Two casters have to be fixed under each end of a heavy cabinet, front and rear. Design the cross-piece that holds one pair. Yearly need: 2,000.

Datum: centre of the case's width, outer face of the case, underside of the base.
- Kingpins: 298 mm either side of centre, 48 mm in from the outer face. Plates are 94 x 64 mm, the long side across the case, with 9 mm holes on 74 x 45 mm centres for M8.
- Rail along the outer face: 15 mm thick, can be rebated 6 mm deep from inside.
- Sides: inner faces at 366 mm, can be housed 6 mm deep.
- A 15 mm wide bearer stands on the piece at the centre line and must be fixed to it.
- Height available up to the floor panel: 55 mm.

On an uneven floor one caster carries up to 1,090 N, and its wheel touches the ground up to 32 mm to any side of the kingpin. A school caretaker must be able to change a caster from below with one spanner.

Changing a caster with one spanner means that the bolts mustn't turn, although nobody can reach their heads. I use M8 coach bolts from above. Their 8.4 mm square necks sit in 8.5 mm square seats, routed 6 mm deep with 1.75 mm corners.

The piece is 18 mm birch plywood, 744 x 150 mm. If the near side takes the whole load, 1,090 N acts up to 100 mm from its face, which is 109 Nm. Across the 133 mm left between the bolt seats that gives about 15 N/mm², which birch plywood can take.

The ends and the outer edge enter the sides and the rail by 6 mm, so the case stands on the batten. Pilot holes, two in each end and three in the outer edge, take the screws that clamp these glued joints. One countersunk hole from below holds the bearer.

The model, in CadQuery:

```python
"""Batten, top up, with its origin at its own centre: the case's outer face is at y = -84, the underside of the base at z = -9."""

import cadquery as cq

WIDTH = 762
DEPTH = 620
PLY = 15
BATTEN_T = 18
HOUSE = 6
BATTEN_W = 150
INNER_X = WIDTH / 2 - PLY
SPAN = 2 * (INNER_X + HOUSE)
BATTEN_Y = DEPTH / 2 - PLY + HOUSE - BATTEN_W / 2
CASE_SCREW = (4, 40)
CLEARANCE = {3: 3.4, 3.5: 4, 4: 4.5}
PILOT = {3: 2.1, 3.5: 2.5, 4: 2.8}
RAIL_SCREW_XS = [-242, 0, 242]
BATTEN_SCREW_YS = [-45, 45]
CASTER_X = 298
CASTER_Y = DEPTH / 2 - 48  # close behind the rails, for a long wheelbase against tipping
PLATE_HOLES = (74, 45)
NECK_R = 1.75
BOLT_HOLE_D, NECK_SEAT = 8.2, 8.5
CASTER_BOLTS = [(s * CASTER_X + i * PLATE_HOLES[0] / 2, BATTEN_Y - CASTER_Y + j * PLATE_HOLES[1] / 2)
                for s in (-1, 1) for i in (-1, 1) for j in (-1, 1)]


def pilot(body, screw, through, face, points):
    """Pilot holes for screws that first pass through so much of another piece."""
    return (
        body.faces(face).workplane(origin=(0, 0, 0))
        .pushPoints(points)
        .hole(PILOT[screw[0]], screw[1] - through + 0.5)
    )


neck_seats = (
    cq.Workplane("XY", origin=(0, 0, BATTEN_T / 2 - HOUSE))
    .pushPoints(CASTER_BOLTS)
    .rect(NECK_SEAT, NECK_SEAT)
    .extrude(HOUSE)
    .edges("|Z")
    .fillet(NECK_R)
)

batten = (
    cq.Workplane("XY")
    .box(SPAN, BATTEN_W, BATTEN_T)
    .faces(">Z").workplane(origin=(0, 0, 0))
    .pushPoints(CASTER_BOLTS)
    .hole(BOLT_HOLE_D)
    .cut(neck_seats)  # keeps the bolts from turning
    .faces("<Z").workplane(origin=(0, 0, 0))
    .cskHole(CLEARANCE[CASE_SCREW[0]], 2 * CASE_SCREW[0], 90)
)
batten = pilot(batten, CASE_SCREW, PLY - HOUSE, "<Y", [(x, 0) for x in RAIL_SCREW_XS])
for end in ("<X", ">X"):
    batten = pilot(batten, CASE_SCREW, PLY - HOUSE, end, [(y, 0) for y in BATTEN_SCREW_YS])

result = batten
```
